The outer link of a handling arm, a steel tube 80 mm square, hangs on an upright pin at its elbow. Design the part that joins link and pin. Heights are from the link's centre line.
- The link has a 45 mm hole through its top and bottom walls. A brake drum, also bored 45 mm, sits between those walls. At height 0 a key can reach in through a window in the link's side and an 8 mm hole in the drum, 60 degrees anticlockwise from the link's run toward its tip, seen from above.
- The pin is 29.98 mm across, with a groove 12 mm wide at height 0. The pin must turn with the link and come out for service.
- Fixed plates lie at +50 and -50 mm; keep at least 3 mm away.
- The link's weight, 0.9 kN, leaves through the lower end onto a spacer of 44 mm outside and 30.2 mm bore.
- Tilting moment: 1.8 kN m with the operator pulling.
- 60 a year, in a dry hall.

A thick sleeve welded through both walls turns the thin link into a long bearing for the pin. It is turned from S355 tube, which welds to the link without trouble.

It is 90 mm long: 5 mm stands out of the link at each end, for the weld and for a clean face on the spacer, and 5 mm stays free to the fixed plates. The tilting moment is passed to the pin as a couple near the two ends, so length helps.

The outside is 44.8 mm, to slide through link and drum. The bore is 30.2 mm, so that the pin still enters after the weld has drawn the sleeve a little.

At mid-height an M6 thread through one wall takes a set screw into the pin's groove. Backing it off frees the pin. The drum covers the rest of the sleeve's middle, so the sleeve is welded in with this thread facing the drum's 8 mm hole.

The part in CadQuery (millimetres):

```python
"""Elbow sleeve, upright. Its lower end is at z = 0, which is height -45 in the link; the set screw's thread faces +Y."""

import cadquery as cq

LEAD_IN = 0.5
WELD_GAP = 0.2
SLEEVE_D = 45
SLEEVE_L = 90
SLEEVE_BORE = 30.2

result = (
    cq.Workplane("XY")
    .circle((SLEEVE_D - WELD_GAP) / 2)
    .circle(SLEEVE_BORE / 2)
    .extrude(SLEEVE_L)
    .edges("%CIRCLE")
    .chamfer(LEAD_IN)
    .copyWorkplane(cq.Workplane("ZX", origin=(0, SLEEVE_D / 2, SLEEVE_L / 2)))
    .circle(6 / 2)
    .cutBlind(-SLEEVE_D / 2)
)
```
